To find its zero, a robot reads a notch on its tool shaft with a small gauge. The gauge needs a fixed holder under the arm's nose.

Datum: shaft axis and the flat underside of the nose, z up; x toward the holder.

- Nose: two M3 screws come down through its 3 mm floor at x = 36, y = ±4, and reach 5 mm below it.
- Gauge: 8 mm cartridge, 13 mm of plain body under a 10.5 mm head. It points at the axis at z = −25, with the head's underside at x = 39. It must be locked, and be exchangeable.
- A collar of 18 mm radius is clamped to the shaft, and turns and slides with it; its pin reaches out to 21 mm. A boss of about 23 mm radius hangs to z = −9.
- Loads: handling only, but the gauge must not shift.
- Indoors, in view; 1,500 a year.

The gauge must hang 25 mm below the nose and stay put, so the holder is one solid piece, milled from 6061-T6 bar.

It is L-shaped. The stem is 6 mm thick and 14 mm wide, with its outer face at x = 39. That is just enough round two M3 threads, which are 7 mm deep for the 5 mm of screw that comes through the floor. Since the screws enter from inside the nose, none shows outside.

At the foot, a block 14 mm high thickens the part to 11 mm toward the shaft. It gives the 8 mm cartridge a long bore, so it can't tilt. The block's inner face is at x = 28, 7 mm clear of the passing pin.

An M3 set screw from below locks the cartridge. It can be reached without taking the post off, so a gauge is changed in place.

CAD program (CadQuery, mm):

```python
"""Mastering post."""

import math
import cadquery as cq

PITCH = {3: 0.5, 4: 0.7, 5: 0.8}
POINT = 140


def both_sides(*points):
    return [(x, side * y) for x, y in points for side in (1, -1)]


GAUGE_D = 8
POST_R = 39
POST_W = 14
POST_T = 6
POST_BLOCK = 11
POST_L = 32
POST_SCREW_Y = 4


def tapped(size, deep):
    """A blind thread down from the place, drilled three pitches deeper."""
    core, end = (size - PITCH[size]) / 2, -deep - 3 * PITCH[size]
    corners = [(0, 0), (size / 2, 0), (size / 2, -deep), (core, -deep), (core, end), (0, end - core / math.tan(math.radians(POINT / 2)))]
    return cq.Workplane("XZ").polyline(corners).close().revolve(360, (0, 0), (0, 1))


POST_HOLES = both_sides((POST_R - POST_T / 2, POST_SCREW_Y))
POST_GAUGE = cq.Workplane("YZ", origin=(POST_R, 0, POST_W / 2 - POST_L))
POST_FOOT = cq.Workplane("XY", origin=(POST_R - POST_BLOCK / 2, 0, -POST_L))

post = (
    cq.Workplane("XY", origin=(POST_R - POST_T / 2, 0, -POST_L))
    .box(POST_T, POST_W, POST_L, centered=(True, True, False))
    .union(POST_FOOT.box(POST_BLOCK, POST_W, POST_W, centered=(True, True, False)))
    .copyWorkplane(POST_GAUGE)
    .circle(GAUGE_D / 2)
    .cutBlind(-POST_BLOCK)
)
for x, y in POST_HOLES:
    post = post.cut(tapped(3, 7).translate((x, y, 0)))
post = post.copyWorkplane(POST_FOOT).circle(3 / 2).cutBlind(POST_W / 2)

result = post
```
